Three live stabs leave an earthed steel box through a window in its back and plug onto 480 V bus bars. Design the insulating block that holds them, 500 a year.

Datums: the back's inner face and the middle stab.

- Window: 158 mm along the row of stabs, 64 across. M4 threads at ±91 along the row. The back is flat for only 35.3 mm to one side of the row.
- Stabs: pitch 47.6, each 18.1 × 16 mm with its springs. They sit 7 mm inside the back's inner face. Rivet heads start 25.4 mm above that seat.
- Each stab is held by a brass bush from inside the box: neck 8 mm, 9.3 long, head 12 mm. It must float 0.5 mm either way along the row, so that the bars set its place.

Expect dust, 40 °C and faults of 10 kA.

Insulation and location belong in one piece here, so I mould the block in BMC. Sleeves, flange and pockets then come from one tool, with one degree of draft and no undercuts.

Each stab stands in a sleeve 24 mm high, which ends 1.4 mm below the rivet heads. Outside the box, from one stab to the next, dust would have to bridge 21 mm down one sleeve, 24 mm across and 21 mm up the other. Pockets 12 mm deep between the sleeves lengthen that path, and keep the 16 mm thick spine from being solid. Inside the box the path is shorter: the bush heads are live too, and across the flat face of the spine they are at worst 47.6 − 12 − 1 = 34.6 mm apart. That is the block's creepage from stab to stab.

The floor under each stab is 9 mm thick and the bush neck 9.3 mm, so the screw clamps metal to metal and the stab stays free. The bush hole narrows to 9.0 mm, which gives the 0.5 mm of float.

The flange is 198 × 70 mm. It laps the window by 20 mm at the ends, where the screws pass through, but only 3 mm at the sides, because the flat of the back ends there.

The model, in CadQuery:

```python
"""Stab block. z = 0 lies 7 mm inside the back's inner face, and z points out through the window."""

import cadquery as cq

DRAFT, M4_CORED = 1, 4.7
STAB_PITCH = 47.6
STAB_W = 16
STABS = (-STAB_PITCH, 0, STAB_PITCH)
BACKING_T = 0.76
ROOT = 8.3
FLANGE, SPINE, BLOCK_SCREW = 7, 16, 91
BUSH_NECK = 8
FLOAT = 1


def rounded(w, h, r, xs=(0,)):
    """Rectangles with rounded corners, centred at each x."""
    return cq.Sketch().push([(x, 0) for x in xs]).rect(w, h).reset().vertices().fillet(r)


def cored(places, d, z, depth):
    """Moulded holes that narrow from d at the face z."""
    return (
        cq.Workplane("XY", origin=(0, 0, z))
        .pushPoints(places)
        .circle(d / 2)
        .extrude(depth, taper=DRAFT)
    )


# z = 0 is the parting face and the floor of the sleeves
block = cq.Workplane("XY").placeSketch(rounded(198, 70, 4)).extrude(FLANGE, taper=DRAFT)
block = block.union(
    cq.Workplane("XY").placeSketch(rounded(171, 39, 4)).extrude(FLANGE - SPINE, taper=DRAFT)
)

# pockets that lengthen the creepage
top = cq.Workplane("XY", origin=(0, 0, FLANGE))
for pocket, depth in (
    (rounded(15, 31, 1.5, (-STAB_PITCH / 2, STAB_PITCH / 2)), 12),
    (rounded(18, 31, 1.5, (-146 / 2, 146 / 2)), 12),
    (rounded(27, 26, 1.5, STABS), 4),
):
    block = block.cut(top.placeSketch(pocket).extrude(-depth, taper=DRAFT, combine=False))

# sleeves
block = block.union(
    cq.Workplane("XY").placeSketch(rounded(23.4, 21.6, 1.5, STABS)).extrude(24, taper=DRAFT)
)
block = block.cut(
    cq.Workplane("XY", origin=(0, 0, 24))
    .pushPoints([(x, 0) for x in STABS])
    .rect(2 * (ROOT + BACKING_T) + FLOAT + 0.8, STAB_W + 1.2)
    .extrude(-24, taper=DRAFT)
)
block = block.cut(
    cored([(x, 0) for x in STABS], BUSH_NECK + FLOAT + 0.3, FLANGE - SPINE, SPINE - FLANGE)
)
block = block.cut(cored([(-BLOCK_SCREW, 0), (BLOCK_SCREW, 0)], M4_CORED, FLANGE, -FLANGE))

result = block
```
